Two upright pivots of a screen arm need steady friction so that the screen stays where it is left. I want a small plug that rubs on the pivot's steel spindle.

The spindle has a groove 9 mm wide with a floor 22 mm across. The plug comes in from the side through a 10.2 mm hole, then through a window in the plastic bush, 8.2 mm along the spindle and 10.5 mm across it. Disc springs 10 mm in diameter press on its back with 1100 N, permanently, and follow its wear.

The joint should hold about 6 N m, roughly half of it from this plug and the rest from the bush opposite. The plug must also keep the spindle from being lifted out. It must not turn in its hole. Two a cart, 500 a year.

A constant 1100 N on a small rubbing face rules out soft plastics, which would creep. I use phenolic laminate: it stands the pressure, and it rubs on steel without grease.

The plug is 10 mm round with two flats 8 mm apart. The flats go between the groove's walls, so the plug locks the spindle in with 1 mm of float. They also fit the window in the bush, which stops the plug from turning.

The front is a saddle cut to the 22 mm floor of the groove, so the whole face bears from the first day. That face covers about 70 mm², so the pressure is 1100 / 70 = 16 MPa. At a friction of 0.25 the plug gives 1100 x 0.25 x 0.011 = 3 N m.

It is 5 mm thick at the middle. Such a small piece is hard to hold, so it is milled on the end of a rod, with a stub that is faced off last.

The part in build123d (millimetres):

```python
"""Drag plug. Its saddle lies on the floor of the spindle's groove, and its flats between the groove's walls."""

from build123d import *

GROOVE_D = 22
PLUG_D = 10
PLUG_FLATS = 8
PLUG_L = 5
CUT = Mode.SUBTRACT


def level(z):
    return Plane.XY.offset(z)


def side(x):
    """Plane of y and z that faces +x."""
    return Plane.YZ.offset(x)


def discs(plane, d, points=((0, 0),)):
    with BuildSketch(plane) as sketch:
        with Locations(*points):
            Circle(d / 2)
    return sketch.sketch


with BuildPart() as part:
    extrude(discs(level(PLUG_L), PLUG_D), -2 * PLUG_L)
    Box(PLUG_FLATS, 2 * PLUG_D, 2 * PLUG_L, mode=Mode.INTERSECT)
    extrude(discs(side(0), GROOVE_D, [(0, -GROOVE_D / 2)]), PLUG_D, both=True, mode=CUT)

result = part.part
```
